Four fan modules sit between two power supplies in a rack switch. This part roofs the fans and guides one flank of each supply. Datum: x = 0 at its middle, y = 0 at the rear face, z = 0 under the floor.

- Floor: 1 mm sheet, top at z = 1. Cover: underside at z = 42.9, resting on this part. Both stay flush outside.
- Supply cases, 220 mm long: flanks at x = ±94.6, play 0.3–0.5 mm.
- The left supply's catch, 7 mm wide at z = 21, springs to x = −93.0 at y = 6–11 and pulls outward with 50 N.
- Fan walls, 41.1 mm tall, end in tabs 2.4 × 0.8 mm: x = ±89.7, −47.1, −1.5, 44.1 at y = 12 and 44; x = −44.1, 1.5, 47.1 at y = 18 and 50.
- Inverted fans (centres ±22.8, ±68.4) carry a plate near the roof, at y = 64 when home; stop them 10 mm short.
- It helps the 9.8 kg switch, hung by its sides, not to sag.
- 5,000 a year.

The part is a long folded bridge, and 5,000 a year doesn't pay for a die that size. I turret-punch and fold it from 0.8 mm galvanised steel.

The side walls run 218 mm, nearly the supply's full length, with outer faces at ±94.2 for 0.4 mm of play. The roof is only about 70 mm long, enough to cover the fans. Its inner edge turns down 8 mm as a cross beam against sag.

The feet turn inward, because outward ones would lie in the supplies' path, and start at y = 78, behind the fans. Sheet of 0.8 mm holds under two turns of M3, so the threads are in drawn collars 1 mm high. Four more collars in the roof tie it to the cover.

The wall tabs enter 2.6 mm holes, countersunk on top so that spread ends stay flush. Four tabs lanced down at y = 51.5 stop an inverted fan about 13 mm short. A 7 × 10 mm window in the left wall takes the supply's catch.

The part in CadQuery (millimetres):

```python
"""Fan cage. Its middle, x = 0 in the datum, lies at x = CAGE_X here; y and z are the datum's."""

import cadquery as cq

W = 439.4
H = 43.7
PAN_T, COVER_T, WALL_T = 1.0, 0.8, 0.8
ROOF_Z = H - COVER_T - WALL_T                  # underside of the fan cage's roof
COLLAR_H = 1.0
STOP_W, STOP_L = 6, 4                          # tabs lanced from the roof
TAB_Y, TAB_L, TAB_H = (19, 48), 6, 0.75        # tabs that locate the fan cage
STAKE_Y = (12, 44)
STAKE_STEP = 6
STAKE_HOLE = 2.6
STAKE_LAND = 0.25
FOOT_W, FOOT_HOLE = 11, 6.5                    # feet of the bay walls
CAGE_X = -20.3
CAGE_HALF = 94.2
ROOF_L = 68
BAY_L = 218
ROOF_LIP = 8                                               # cross beam along the roof's inner edge
FAN_PITCH = 45.6
DIVIDER_W = 3.8
FAN_X = [CAGE_X + (i - 1.5) * FAN_PITCH for i in range(4)]
DIVIDER_X = [CAGE_X + i * FAN_PITCH for i in (-1, 0, 1)]
END_X = 2 * FAN_PITCH - DIVIDER_W / 2 + WALL_T / 2         # middle of an end wall, from the cage's centre
FAN_L = 28
THIN = 0.5
FRAME_Y = 21
FAN_Y = FRAME_Y + THIN
SUPPLY_H = 40
SUPPLY_Z = PAN_T + SUPPLY_H / 2
CATCH_W = 7
SUPPLY_WINDOW = (5, 12)                                    # the catch's seat in the bay wall
CAGE_SCREWS = [(CAGE_X + s * (CAGE_HALF - FOOT_HOLE), y) for s in (-1, 1) for y in (86, 148, 210)]
ROOF_SCREWS = [(CAGE_X + x, ROOF_L - 8) for x in (-84, -FAN_PITCH / 2, FAN_PITCH / 2, 84)]   # tie the cover to the fan cage, against sag
DIVIDER_LEGS = [(-(DIVIDER_W - WALL_T) / 2, 0), ((DIVIDER_W - WALL_T) / 2, STAKE_STEP)]   # x, stagger of its tabs
STAKES = ([(x + dx, y + dy) for x in DIVIDER_X for dx, dy in DIVIDER_LEGS for y in STAKE_Y]
          + [(CAGE_X + s * END_X, y) for s in (-1, 1) for y in STAKE_Y])
FAN_KEYS = [(x, FAN_Y + FAN_L + 2) for x in FAN_X]          # tabs in the roof, which the bracket of an inverted fan meets


def span(middle, width):
    return middle - width / 2, middle + width / 2


def block(x, y, z):
    return cq.Workplane(origin=(x[0], y[0], z[0])).box(x[1] - x[0], y[1] - y[0], z[1] - z[0], centered=False)


def bent(outer, inner, bends):
    """Bent sheet between two blocks, with an inner radius of its thickness at the selected edges."""
    return outer.edges(bends).fillet(2 * WALL_T).cut(inner.edges(bends).fillet(WALL_T))


def collars(body, points, z, way):
    """Drawn collars with a bore of 3, for M3; z is the face that the collars rise from."""
    places = cq.Workplane(origin=(0, 0, z)).pushPoints(points)
    return (body.union(places.circle((3 + WALL_T) / 2).extrude(way * COLLAR_H))
            .cut(places.circle(1.5).extrude(COLLAR_H + WALL_T, both=True)))


side, roof_top = CAGE_HALF - WALL_T / 2, ROOF_Z + WALL_T

# roof and bay walls
cage = bent(
    block(span(CAGE_X, 2 * CAGE_HALF), (0, BAY_L), (PAN_T, roof_top)),
    block(span(CAGE_X, 2 * (CAGE_HALF - WALL_T)), (0, BAY_L), (PAN_T, ROOF_Z)),
    "|Y and >Z",
)
cage = cage.cut(block((-W, W), (ROOF_L, BAY_L), (ROOF_Z - 1.3, H)))
cage = cage.cut(block((-W, W), (ROOF_L + 5, BAY_L), (0, 3.2)))

# feet of the bay walls
foot_x, foot_y = CAGE_X + CAGE_HALF - FOOT_W, (ROOF_L + 10, BAY_L)
foot = bent(
    block((foot_x, CAGE_X + CAGE_HALF), foot_y, (PAN_T, 4)),
    block((foot_x, CAGE_X + CAGE_HALF - WALL_T), foot_y, (PAN_T + WALL_T, 4)),
    "|Y and >X and <Z",
)
cage = cage.union(foot).union(foot.mirror("YZ", (CAGE_X, 0, 0)))

# locating tabs
for s in (-1, 1):
    for y in TAB_Y:
        cage = cage.union(block(span(CAGE_X + s * side, WALL_T), span(y, TAB_L), (PAN_T - TAB_H, PAN_T)))

# cross beam
beam_x, beam_y, beam_z = span(CAGE_X, 2 * (CAGE_HALF - 6)), ROOF_L + 2, ROOF_Z + WALL_T / 2 - ROOF_LIP
cage = cage.union(bent(
    block(beam_x, (ROOF_L - 1, beam_y + WALL_T / 2), (beam_z, roof_top)),
    block(beam_x, (ROOF_L - 1, beam_y - WALL_T / 2), (beam_z, ROOF_Z)),
    "|X and >Y and >Z",
))

# countersunk stake holes
cage = (
    cage.copyWorkplane(cq.Workplane("XY", origin=(0, 0, roof_top)))
    .pushPoints(STAKES)
    .cskHole(STAKE_HOLE, STAKE_HOLE + 2 * (WALL_T - STAKE_LAND), 90, depth=WALL_T)
)

# tabs cut on three sides and turned down
for x, y in FAN_KEYS:
    cage = cage.cut(block(span(x, STOP_W), (y - STOP_L, y), (ROOF_Z, roof_top)))
    cage = cage.union(block(span(x, STOP_W), span(y, WALL_T), (roof_top - STOP_L - WALL_T / 2, roof_top)))

cage = cage.cut(block(span(CAGE_X - side, WALL_T), SUPPLY_WINDOW, span(SUPPLY_Z, CATCH_W + 3)))
cage = collars(cage, CAGE_SCREWS, PAN_T + WALL_T, 1)
cage = collars(cage, ROOF_SCREWS, ROOF_Z, -1)

result = cage
```
